A robot's round iron base is closed from below by a flat steel plate, 3 mm thick. This part seals the joint against splashed water and cleaning fluid.

Datum: the centre of the base.
- The plate is 428 mm across and lies in a recess of 429 mm.
- The opening that it closes is 397 mm across.
- Eight M5 screws on a 413 mm circle, the first at 22.5°, pass through the joint into the base.
- The joint is to close to a gap of 1.2 mm.
- There is some oil and grease about. The plate comes off for service and goes back on.
- 300 a year.

The seat is a narrow ring between the 397 mm opening and the edge of the plate, so the gasket is a ring 428 mm outside and 398 mm inside. That makes it 15 mm wide with the screw circle in its middle.

Nitrile stands the grease. Solid sheet of 1.5 mm squeezed to 1.2 gives up a fifth of its thickness, enough to follow a machined face, but not a thin plate between screws 158 mm apart. Solid nitrile squeezed so far pushes back with about 1 MPa, or 15 N on each millimetre of the ring. Under that, a 15 mm strip of the plate, clamped at both screws, would bow 3.4 mm; the rest of the plate stiffens it, but not down to the 0.3 mm that the rubber gives. So solid sheet would hardly be pressed midway between screws, and could leak there.

The gasket is therefore soft closed-cell nitrile sponge, 2 mm thick. Squeezed to 1.2 mm, that pushes back with only about 0.1 MPa: the same strip bows 0.34 mm, and 0.46 mm of the 0.8 mm squeeze is left midway.

Sponge can't hold the gap, though: 0.1 MPa is some 240 N at each screw, and a tightened M5 would crush it. So a steel spacer 1.2 mm thick, 9 mm outside and 5.5 mm inside, goes round each screw. The holes in the gasket are 9 mm to take it, which leaves 3 mm of sponge on each side. The eight spacers are ordered with the gasket, and are laid in its holes before the plate goes on.

It is cut in one piece on a steel-rule die. Strips would waste less sheet, but every joint between them could leak. At 300 a year the die is worth having, and it cuts the outline and all the holes in one stroke.

CAD program (build123d, mm):

```python
"""Floor gasket."""

import math
from typing import NamedTuple
from build123d import *

GASKET = 1.2  # as squeezed
FLOOR_SPONGE = 2  # as cut, from soft closed-cell nitrile sponge
FLOOR_SPACER = (5.5, 9, GASKET)  # steel, in each hole of the sponge: it holds the gap when the screw is tightened
PLATE = 3  # panels and brackets
FLOOR_PLATE_R, FLOOR_RECESS = 214, 8  # closes the base from below
X, Y, Z = Vector(1, 0, 0), Vector(0, 1, 0), Vector(0, 0, 1)


def facing(way, x=0.0, y=0.0, z=0.0):
    """The plane through a point that looks along way."""
    return Plane((x, y, z), Y if abs(way.X) > 0.99 else X - way * way.X, way)


def polar(r, angle):
    return r * math.cos(math.radians(angle)), r * math.sin(math.radians(angle))


def ring(d, count, start=0.0):
    return [polar(d / 2, start + k * 360 / count) for k in range(count)]


def hull(circles, grow=0.0, on=Plane.XY):
    """A taut outline round circles (u, v, r), anticlockwise; a negative radius hollows it."""
    circles = [(u, v, r + grow) for u, v, r in circles]
    if len(circles) == 1:
        return Wire.make_circle(circles[0][2], Plane(on.location * Pos(*circles[0][:2])))
    leave = [math.degrees(math.atan2(b[1] - a[1], b[0] - a[0]) - math.acos((a[2] - b[2]) / math.dist(a[:2], b[:2]))) for a, b in zip(circles, circles[1:] + circles[:1])]
    spot = lambda c, angle: on.from_local_coords(Vector(*c[:2]) + Vector(*polar(c[2], angle)))
    edges = []
    for k, c in enumerate(circles):
        sweep = (leave[k] - leave[k - 1]) % 360 - (360 if c[2] < 0 else 0)
        edges.append(Edge.make_three_point_arc(*(spot(c, leave[k - 1] + f * sweep) for f in (0, 0.5, 1))))
        edges.append(Edge.make_line(spot(c, leave[k]), spot(circles[(k + 1) % len(circles)], leave[k])))
    return Wire(edges)


def broken(profile):
    """The corners of a half section (r, z); a third number chamfers that corner."""
    out = []
    for before, p, after in zip(profile[-1:] + profile[:-1], profile, profile[1:] + profile[:1]):
        toward = lambda q: tuple(a + (b - a) * p[2] / math.dist(p[:2], q[:2]) for a, b in zip(p[:2], q[:2]))
        out += [toward(before), toward(after)] if len(p) > 2 else [tuple(p)]
    return out


def half_section(profile):
    return Face(Wire.make_polygon([(r, 0, z) for r, z in broken(profile)]))


def turned(profile, on=Plane.XY, angle=360):
    return Solid.revolve(half_section(profile), angle, Axis.Z).moved(on.location)


PITCHES = {3: 0.5, 4: 0.7, 5: 0.8, 6: 1, 8: 1.25, 10: 1.5, 12: 1.75, 16: 2}
TAP_DRILLS = {3: 2.5, 4: 3.3, 5: 4.2, 6: 5, 8: 6.8, 10: 8.5, 12: 10.2, 16: 14}
CLEARANCES = {3: 3.4, 4: 4.5, 5: 5.5, 6: 6.6, 8: 9, 10: 11, 12: 13.5, 16: 17.5}
COUNTERBORES = {3: 6.5, 4: 8, 5: 10, 6: 11, 8: 15, 10: 18, 12: 20, 16: 26}
DRILL_POINT, JIG_POINT = (math.tan(math.radians(90 - angle / 2)) for angle in (140, 118))


class Hole(NamedTuple):
    """Round cuts into a face. kind: drill, flat (counterbore), ream, jig ream (to the drill's point), tap, bore or line (fine-bored in line with another); over: how far the cut starts above the face."""
    kind: str
    on: Plane
    spots: list
    d: float
    depth: float
    over: float = 0.0
    lead: float = 0.0
    through: bool = False
    fine: float = 0.0

    @property
    def pitch(self):
        return self.fine or PITCHES[self.d]

    @property
    def drilled(self):
        """Size and depth of the hole under a tap or reamer."""
        if self.kind == "tap":
            return self.d - self.fine if self.fine else TAP_DRILLS[self.d], self.depth + (0 if self.through else 2 * self.pitch)
        return self.d - 0.2 * ("ream" in self.kind), self.depth + 1.5 * (self.kind == "ream" and not self.through)

    def solids(self):
        r, (core, deep) = self.d / 2, self.drilled
        steps = [(r + self.lead, self.over + 0.5), *([(r + self.lead, 0), (r, -self.lead)] if self.lead else []), (r, -self.depth)]
        if deep > self.depth:
            steps += [(core / 2, -self.depth), (core / 2, -deep)]
        point = 0 if self.kind in ("flat", "bore", "line") else core / 2 * (JIG_POINT if self.kind == "jig ream" else DRILL_POINT)
        one = turned([(0, steps[0][1]), *steps, (0, -deep - point)])
        return [one.moved(self.on.location * Pos(*p)) for p in self.spots]


class Screws(NamedTuple):
    """Screws whose heads bear on a plane; grip is what they pass before their thread bites."""
    on: Plane
    spots: list
    m: int
    length: int
    grip: float
    head: str = "ISO4762"

    @property
    def name(self):
        return f"{self.head} M{self.m}x{self.length}"

    @property
    def points(self):
        return [self.on.from_local_coords(p) for p in self.spots]

    def places(self, frame=Pos()):
        return [frame * self.on.location * Pos(*p) for p in self.spots]

    def within(self, place):
        """The same screws, seen from a piece that stands at place."""
        return self._replace(on=Plane(place.inverse() * self.on.location))

    def clear(self, back=False):
        on = self.on.offset(-self.grip).reverse() if back else self.on
        spots = [tuple(on.to_local_coords(p))[:2] for p in self.points]
        return Hole("drill", on, spots, CLEARANCES[self.m], self.grip + 1, through=True)

    def sunk(self, over, d=None):
        return Hole("flat", self.on, self.spots, d or COUNTERBORES[self.m], 0, over)

    def tapped(self, through=0):
        return Hole("tap", self.on.offset(-self.grip), self.spots, self.m, through or self.length - self.grip + 2 * PITCHES[self.m], through=bool(through))


AT_FLOOR_PLATE = facing(-Z, z=FLOOR_RECESS - GASKET).location
FLOOR_PLATE_SCREWS = Screws(Plane(AT_FLOOR_PLATE).offset(PLATE), ring(2 * FLOOR_PLATE_R - 15, 8, 22.5), 5, 12, PLATE + GASKET, "ISO7380")


def sheet(outline, thickness, windows=(), holes=(), taps=()):
    """holes and taps: (spots, diameter)."""
    with BuildPart() as part:
        extrude(Face(hull(outline), [hull(w) for w in windows]), thickness, dir=Z)
        for spots, d in (*holes, *taps):
            with Locations(*spots):
                Cylinder(d / 2, 4 * thickness, mode=Mode.SUBTRACT)
    return part.part


def spots_of(screws, place):
    return [tuple((place.inverse() * Pos(p)).position)[:2] for p in screws.points]


def passing(screws, place):
    return spots_of(screws, place), CLEARANCES[screws.m]


FLOOR_PLATE = dict(outline=[(0, 0, FLOOR_PLATE_R)], thickness=PLATE, holes=[passing(FLOOR_PLATE_SCREWS, AT_FLOOR_PLATE)])
FLOOR_GASKET = dict(FLOOR_PLATE, thickness=FLOOR_SPONGE, windows=[[(0, 0, FLOOR_PLATE_R - 15)]], holes=[(spots_of(FLOOR_PLATE_SCREWS, AT_FLOOR_PLATE), FLOOR_SPACER[1])])

result = sheet(**FLOOR_GASKET)
```
